Design the motor gear that three axes of a heavy robot share.

- Motor shaft: Ø28, 25 mm long beyond a Ø35 shoulder, with an 8 mm key and an M8 thread in its end.
- Mating gears, module 2, 20° pressure angle: 148 teeth at 175 mm between centres, 98 teeth at 125 mm, and 41 teeth at 68 mm.
- The narrowest mating gear is 20 mm wide. Its face begins 36 mm from the motor's flange, and the shaft's shoulder stands at 30 mm.
- Torque: up to 88 N m, in both directions, with frequent reversals.
- Speed: up to 3,400 rpm, in grease, inside a closed case.
- Low backlash matters, since the arm must repeat within 0.3 mm.
- 450 a year.

The three centre distances all give the same answer at module 2: 175 − 148 = 27 teeth, as do 125 − 98 and 68 − 41. One gear therefore serves all three axes.

At 88 N m the tooth force is 88/0.027 = 3.3 kN. Over the 19.5 mm that mesh, root bending is 3,260/(19.5 × 2 × 0.35) = 239 MPa, reversing. That calls for a hard case on a tough core: 16MnCr5, hobbed, case hardened and ground. Grinding also holds the tooth thickness, thinned by 0.12 for backlash.

The gear is 25.5 wide. It covers the mating face from 36 to 55.5 and stands 0.5 beyond the shaft's end, so a washer and screw clamp the gear and not the shaft.

The Ø28 bore has a broached 8 mm keyway reaching 17.3 from the axis. About 6.7 of steel is left between its corners and the tooth roots.

The part in FreeCAD (millimetres):

```python
"""Pinion. z = 0 is its face on the shaft's shoulder, 30 from the motor's flange; z points away from the motor."""

import math
import FreeCAD as App
import Part
from FreeCAD import Vector

module, teeth, width, bore = 2, 27, 25.5, 28
BACKLASH = 0.12


def polar(r, degrees):
    return Vector(r * math.cos(math.radians(degrees)), r * math.sin(math.radians(degrees)), 0)


def tooth_form():
    """Teeth at 20 degrees, one of them on +x. Each flank is drawn as one arc, close to the involute that it is ground to."""
    pitch, pressure = module * teeth / 2, math.radians(20)
    base, tip, root = pitch * math.cos(pressure), pitch + module, pitch - 1.25 * module

    def half(r):
        a = math.acos(min(base / r, 1))
        return math.degrees((math.pi * module / 2 - BACKLASH) / (2 * pitch) + math.tan(pressure) - pressure - math.tan(a) + a)

    edges, step = [], 360 / teeth
    for k in range(teeth):
        rise, fall = [[polar(r, k * step + s * half(r)) for r in (root, pitch - 0.1 * module, tip)] for s in (-1, 1)]
        edges += [Part.Arc(*rise).toShape(),
                  Part.LineSegment(rise[2], fall[2]).toShape(),
                  Part.Arc(*fall[::-1]).toShape(),
                  Part.LineSegment(fall[0], polar(root, (k + 1) * step - half(root))).toShape()]
    return Part.Face(Part.Wire(edges))


# Width, and reach from the axis, of a keyway to DIN 6885.
key_width, reach = 8, 17.3

wheel = tooth_form().extrude(Vector(0, 0, width))
wheel = wheel.cut(Part.makeCylinder(bore / 2, width + 2, Vector(0, 0, -1)))
wheel = wheel.cut(Part.makeBox(reach, key_width, width + 2, Vector(0, -key_width / 2, -1)))

result = wheel
Part.show(result)
```
